This piece carries a small servo motor on its machine and holds the front bearing. Take the mounting face as zero, rearward as plus.

The machine offers a 30 H7 bore and two M4 threads on a 46 mm circle, on one diagonal. The flange may be 40 mm square. Behind it, from 5, comes a housing with a 35 mm bore; the coils start at 8.2. Two M3 screws with heads 5.6 mm wide and 2.4 high clamp the motor together at (-16, 16) and (16, -16), and must stay below the mounting face.

On the axis sit a bearing of 8 x 19 x 6 from 1.8 to 7.8, free to slide; a wave washer of 18.6 mm outside in the 1 mm before it; and a shaft seal of 8 x 12 x 3 from -1.7.

The bearing brings 103 N across the axis. The joint to the housing must keep out water jets. We need 20,000 a year.

Flange, hub and ribs in one piece suit a die casting in A380. Pilot, bearing seat and seal seat are then turned in one chucking, so that they run true to each other. The spigot is 29.99 mm, 2.5 mm high.

The bearing seat is 19.01 mm, loose enough for the ring to slide; 103 N on 19 x 5.4 mm is only 1 MPa. The seal goes in from behind, against a 0.8 mm lip at the spigot's end.

Four pockets between diagonal ribs, 2.4 mm thick at the root, keep the hub's wall at 1.9 to 2.3 mm, so the casting has no thick lump there. The pilot is 34.97 mm and has a groove for an O-ring of 1 mm cord, squeezed 22%.

Open notches, 3 mm deep, sink the M3 heads 0.6 mm below the face and leave 2 mm of metal under them. A relief 0.2 mm deep runs round the spigot.

CAD program (CadQuery, mm):

```python
"""Front shield."""

import math
import cadquery as cq

FRAME = 40
HALF = FRAME / 2
CORNER_R = 3.7
MOUNT_PCD = 46  # 40 mm servo flange: two M4 on a 46 circle
MOUNT_HOLE = 4.5
MOUNT_ANGLE = 45
CASE_AT = 16
CASE_POINTS = [(-CASE_AT, CASE_AT), (CASE_AT, -CASE_AT)]
CASE_HOLE = 3.4
NOTCH_R = 3
LEAD_IN = 0.3
CAST_DRAFT = 2
CORE_DRAFT, CAST_FILLET = 5, 0.6
PILOT_PLAY = 0.03
SEAL_DEPTH = 0.78
SEAL_GROOVE = 1.3
SEAL_LAND = 0.8
FRONT_BEARING = (8, 19, 6, 11.5)
FRONT_BEARING_Z = 1.8
SEAT_PLAY = 0.01
WAVE_HIGH = 1
FLANGE_T = 5
NOTCH_DEPTH = 3
SPIGOT_D = 29.99  # 30 h7
SPIGOT_H = 2.5
RUNOUT_R, RUNOUT_W, RUNOUT_DEPTH = 16.1, 2, 0.2
FRONT_PILOT_END = 8
FRONT_HUB_END = 7.2
FRONT_HUB_D = 23.6
FRONT_POCKET_D = 29.4
FRONT_RING_ID = 30.6
FRONT_POCKET_Z = 3
FRONT_SHAFT_HOLE = 8.5
LIP_SEAL_D = 12
LIP_SEAL_Z = -1.7
EDGE_BREAK = 0.3
RIB_W = 2.4
FRONT_BORE = 35


def polar(radius, angle):
    return radius * math.cos(math.radians(angle)), radius * math.sin(math.radians(angle))


def opposite(radius, angle):
    return [polar(radius, angle), polar(radius, angle + 180)]


def turned(*points):
    """A profile of (radius, z) points, revolved about z."""
    return cq.Workplane("XZ").polyline(points).close().revolve(360, (0, 0, 0), (0, 1, 0))


def pins(points, d, length):
    return cq.Workplane("XY").pushPoints(points).circle(d / 2).extrude(length)


def screw_corners(radius):
    """The two corners that hold the case screws, each rounded about its screw."""
    out = CASE_AT - radius + HALF / 2
    return cq.Sketch().push([(-out, out), (out, -out)]).rect(HALF, HALF).reset().vertices().fillet(radius)


def shield_pocket(outside, inside, rib, floor, mouth):
    """One of the four cored pockets between the diagonal ribs of a shield."""
    r_out, r_in = outside / 2, inside / 2
    a_out = 45 - math.degrees(math.asin(rib / 2 / r_out))
    a_in = 45 - math.degrees(math.asin(rib / 2 / r_in))
    outline = (
        cq.Sketch()
        .arc(polar(r_out, -a_out), (r_out, 0), polar(r_out, a_out))
        .segment(polar(r_out, a_out), polar(r_in, a_in))
        .arc(polar(r_in, a_in), (r_in, 0), polar(r_in, -a_in))
        .segment(polar(r_in, -a_in), polar(r_out, -a_out))
        .assemble()
        .vertices()
        .fillet(1.2)
    )
    return (
        cq.Workplane("XY", origin=(0, 0, floor))
        .placeSketch(outline)
        .extrude(mouth - floor, taper=-CORE_DRAFT)
        .faces("<Z")
        .edges()
        .fillet(CAST_FILLET)
    )


def pilot_points(bore, root, tip):
    """A shield's pilot from root to tip, with its O-ring groove and lead-in."""
    way, r, floor = math.copysign(1, tip - root), (bore - PILOT_PLAY) / 2, bore / 2 - SEAL_DEPTH
    near, far = root + way * SEAL_LAND, root + way * (SEAL_LAND + SEAL_GROOVE)
    return [(r, root), (r, near), (floor, near), (floor, far), (r, far), (r, tip - way * LEAD_IN), (r - LEAD_IN, tip)]


def flange_plate():
    """The cast flange with its two screw notches, drafted towards its front face at z = 0."""
    outline = cq.Sketch().rect(FRAME, FRAME).vertices().fillet(CORNER_R)
    plate = cq.Workplane("YX", origin=(0, 0, FLANGE_T)).placeSketch(outline).extrude(FLANGE_T, taper=CAST_DRAFT)
    notches = (
        cq.Workplane("YX", origin=(0, 0, NOTCH_DEPTH))
        .placeSketch(screw_corners(NOTCH_R))
        .extrude(NOTCH_DEPTH, taper=-CAST_DRAFT)
    )
    return plate.cut(notches)


spigot, seal, seat, floor = SPIGOT_D / 2, LIP_SEAL_D / 2, (FRONT_BEARING[1] + SEAT_PLAY) / 2, FRONT_BEARING_Z - WAVE_HIGH

shield = (
    flange_plate()
    .cut(pins(opposite(MOUNT_PCD / 2, MOUNT_ANGLE), MOUNT_HOLE, FLANGE_T))
    .faces("<Z")
    .edges()
    .chamfer(EDGE_BREAK)
)
shield = shield.union(
    turned((0, -SPIGOT_H), (spigot - LEAD_IN, -SPIGOT_H), (spigot, LEAD_IN - SPIGOT_H), (spigot, 0), (0, 0))
)
shield = shield.union(
    turned((0, FLANGE_T), *pilot_points(FRONT_BORE, FLANGE_T, FRONT_PILOT_END), (FRONT_RING_ID / 2 + LEAD_IN, FRONT_PILOT_END),
           (FRONT_RING_ID / 2, FRONT_HUB_END), (0, FRONT_HUB_END))
)

pocket = shield_pocket(FRONT_POCKET_D, FRONT_HUB_D, RIB_W, FRONT_POCKET_Z, FRONT_HUB_END)
for turn in (0, 90, 180, 270):
    shield = shield.cut(pocket.rotate((0, 0, 0), (0, 0, 1), turn))

shield = shield.cut(
    turned((0, -SPIGOT_H), (FRONT_SHAFT_HOLE / 2, -SPIGOT_H), (FRONT_SHAFT_HOLE / 2, LIP_SEAL_Z), (seal, LIP_SEAL_Z),
           (seal, floor - LEAD_IN), (seal + LEAD_IN, floor), (seat, floor), (seat, FRONT_HUB_END - LEAD_IN),
           (seat + LEAD_IN, FRONT_HUB_END), (0, FRONT_HUB_END))
)
shield = shield.cut(
    cq.Workplane("XY").circle(RUNOUT_R + RUNOUT_W / 2).circle(RUNOUT_R - RUNOUT_W / 2).extrude(RUNOUT_DEPTH)
)
shield = shield.cut(pins(CASE_POINTS, CASE_HOLE, FLANGE_T))

result = shield
```
